- A sheet that screens the underside of a GPS and compass board from the electronics of the drone below it.
- It lies on the flat floor of a plastic housing and is bonded there. The board sits 3.4 mm above that floor and measures 27 x 25.4 mm.
- Datum: the board's centre, y aft.
- Standing on the floor: two screw bosses, 3.7 mm across, at x ±3, y -2.6; two more, 5.6 mm across, at x 0, y ±15.6; and posts 3.3 mm across at x ±13.5.
- A cable passes up through a 3.4 mm hole at x 0, y -9.
- The compass must not be disturbed, so nothing magnetic.
- No load. Dry, 0 to 40 °C. 30,000 a year.

Copper suits both instruments: it conducts well and isn't magnetic. At GPS frequency the current runs in the outer few micrometres, so 0.3 mm isn't an electrical need. It keeps the sheet flat while it is handled and bonded.

Glue to plastic alone would leave the sheet floating, and a floating sheet this small passes noise on to the board instead of draining it. So the board's designer is asked for four spring contacts of tin-plated beryllium copper, with no nickel under the tin, so that they aren't magnetic. They are about 3.7 mm high when free, are soldered to the ground on the board's underside at x ±6.5, y -5 and 8, and press on the sheet's upper face, 3.1 mm below; the housing's lid holds the board down on them. The front pair stands behind the cable's wires, which fan out to the board along y -9. Each contact has about 2 nH, which at GPS frequency makes about 5 ohms for the four together. The sheet's strip is tinned on both faces, again without nickel, because bare copper tarnishes and a light spring could lose touch with it. A wire long enough to solder, about 15 mm, wouldn't do: at GPS frequency its 12 nH or so amount to about 120 ohms.

The length of 24.4 mm fills the room between the two outer bosses, with about 0.6 mm left at each end. At 17 mm wide the sheet stays well clear of the side posts, but it leaves a 5 mm strip of the board uncovered on either side.

Three equal holes of 4.2 mm clear the inner bosses by about 0.25 mm all round and let the cable through. One size makes all three punches alike. The holes are symmetrical about the centre line, so either face may lie down. Blanking from strip makes outline and holes in one stroke.

The model, in CadQuery:

```python
"""GPS shield."""

import cadquery as cq

PUCK_HOLE = (0, 31)
MAST_SCREWS = [(-3, 37.4), (3, 37.4)]
GPS_Y = 40
SHIELD, SHIELD_R, SHIELD_HOLE_D = (17, 24.4, 0.3), 4, 4.2  # tinned copper; the board's contacts land 6.5 to each side, at y -5 and 8
SHIELD_HOLES = [(x, y - GPS_Y) for x, y in (*MAST_SCREWS, PUCK_HOLE)]

result = (
    cq.Workplane("XY")
    .box(*SHIELD, centered=(True, True, False))
    .edges("|Z")
    .fillet(SHIELD_R)
    .faces(">Z")
    .workplane(origin=(0, 0, 0))
    .pushPoints(SHIELD_HOLES)
    .hole(SHIELD_HOLE_D)
)
```
